To keep a caliper's slider seated, something must press on the edge of its plastic beam with about 8 N while the beam slides past for 153 mm. It sits in a pocket of the slider 22 mm long, whose bottom is 2.8 mm from the beam's edge, with 5.8 mm of room across the beam's thickness. A screw head 2.7 mm wide, centred 14.8 mm from the pocket's end nearer the jaws, leaves only 4.65 mm of that. Damp air makes the beam up to 0.1 mm wider, which should change the force by less than 1 N; 200,000 are needed a year, and the beam is threaded in after this part.

A bowed strip fits the long, shallow pocket, where a coil would have only 2.8 mm of height. It is stainless 301 spring strip, 0.25 mm thick and 4.4 mm wide, bent in a progressive die.

Two flat feet rest on the pocket's bottom, and a 1.5 mm flat crown rubs on the beam between two sloping legs. The bends have a 1.5 mm inside radius, so the incoming beam meets no sharp edge.

Fitted, the legs slope 17°; free, they stand 7° steeper and the crown about 1.1 mm higher. Over a 19 mm span the rate is 48EI/L³ ≈ 7.5 N/mm. That gives about 8 N, and 0.1 mm of swelling adds 0.75 N. The stress is about 8 × 19 / 4 / 0.046 ≈ 830 MPa, which asks for spring-hard strip.

The model, in FreeCAD:

```python
"""Leaf spring, drawn as fitted, with its feet on z = 0 and the beam above.

The die must bend it to its free shape, with the legs 7 degrees steeper: 24, not 17.
"""

import FreeCAD as App
import Part
from FreeCAD import Vector
from math import cos, radians, sin

BEAM_W = 16
EDGE = BEAM_W / 2
BAY_Y = 10.8
LEAF_T, LEAF_W, LEAF_R, LEAF_ANGLE, LEAF_FOOT, LEAF_CROWN = 0.25, 4.4, 1.5, 17, 1.2, 1.5


def ramp(rise, angle, thickness, radius):
    """Length of the slanted flat that lifts a strip by rise between two opposite bends."""
    return (rise - (2 * radius + thickness) * (1 - cos(radians(angle)))) / sin(radians(angle))


LEAF_LEG = ramp(BAY_Y - EDGE - LEAF_T, LEAF_ANGLE, LEAF_T, LEAF_R)
LEAF = dict(t=LEAF_T, width=LEAF_W, r=LEAF_R, flats=(LEAF_FOOT, LEAF_LEG, LEAF_CROWN, LEAF_LEG, LEAF_FOOT),
            bends=(LEAF_ANGLE, -LEAF_ANGLE, -LEAF_ANGLE, LEAF_ANGLE))


def polar(length, angle):
    """Vector in the XZ plane, at an angle in degrees from +x towards +z."""
    return Vector(length * cos(radians(angle)), 0, length * sin(radians(angle)))


def bent_strip(t, width, r, flats, bends):
    """A strip that starts along +x on z = 0, with flats between bends of inner radius r; a positive bend folds up."""
    # out along the underside, then back along the top
    sides = ((flats, bends), (flats[::-1], [-angle for angle in bends[::-1]]))
    outline = []
    point = Vector(0, -width / 2, 0)
    heading = 0
    for lengths, turns in sides:
        end = point + polar(lengths[0], heading)
        outline.append(Part.LineSegment(point, end).toShape())
        point = end
        for angle, flat in zip(turns, lengths[1:]):
            radius = r + t if angle > 0 else r
            middle = point + polar(2 * radius * sin(radians(abs(angle) / 4)), heading + angle / 4)
            end = point + polar(2 * radius * sin(radians(abs(angle) / 2)), heading + angle / 2)
            outline.append(Part.Arc(point, middle, end).toShape())
            heading += angle
            point = end + polar(flat, heading)
            outline.append(Part.LineSegment(end, point).toShape())
        end = point + polar(t, heading + 90)
        outline.append(Part.LineSegment(point, end).toShape())
        point = end
        heading += 180
    return Part.Face(Part.Wire(outline)).extrude(Vector(0, width, 0))


result = bent_strip(**LEAF)
Part.show(result)
```
